Each leg of a facade robot is an aluminium box tube whose outer end is cut on a slant. Cables run inside, so the open end has to be closed against rain and dirt.

- Tube: 50 × 60 mm outside with 3 mm walls, so 44 × 54 mm inside.
- The cut leans 35° from square across the 60 mm height, and the upper wall is the longer one.
- The closure must lie flush with the cut, with nothing standing out.
- It carries no load beyond splashing water and a careless thumb.
- It stays in for the robot's life.
- Each robot has four such ends, which makes 80 a year.

This is a lid for a slanted hole, with no load to speak of. I print it in PA12, because the slant then costs nothing and the piece needs no machining.

It measures 43.7 × 53.7 mm across the tube, which leaves 0.15 mm all round for adhesive. The bond both seals it and holds it, so it needs no screws or lip.

Both faces follow the 35° cut. The outer one lies flush with the tube's end. The slab is 8 mm long along the tube, or 8 × cos 35° = 6.6 mm through. That length gives the adhesive an 8 mm band on all four walls and keeps the plug from tipping while it sets. A thin sheet would have only its edge to bond.

CAD program (OpenSCAD, mm):

```openscad
// Outrigger plug.

$fn = 96;

BOND_GAP = 0.15;  // all round a printed piece that is bonded in
TUBE_W = 50;
TUBE_H = 60;
TUBE_T = 3;
TUBE_MITRE = 35;
TUBE_RUN = TUBE_H / 2 * tan(TUBE_MITRE);

half = TUBE_H / 2 - TUBE_T - BOND_GAP;
run = TUBE_RUN * half / (TUBE_H / 2);

module plug() {
    rotate([90, 0, 0])
        linear_extrude(height = 2 * (TUBE_W / 2 - TUBE_T - BOND_GAP), center = true)
            polygon([[-run - 8, -half], [-run, -half], [run, half], [run - 8, half]]);
}

plug();
```
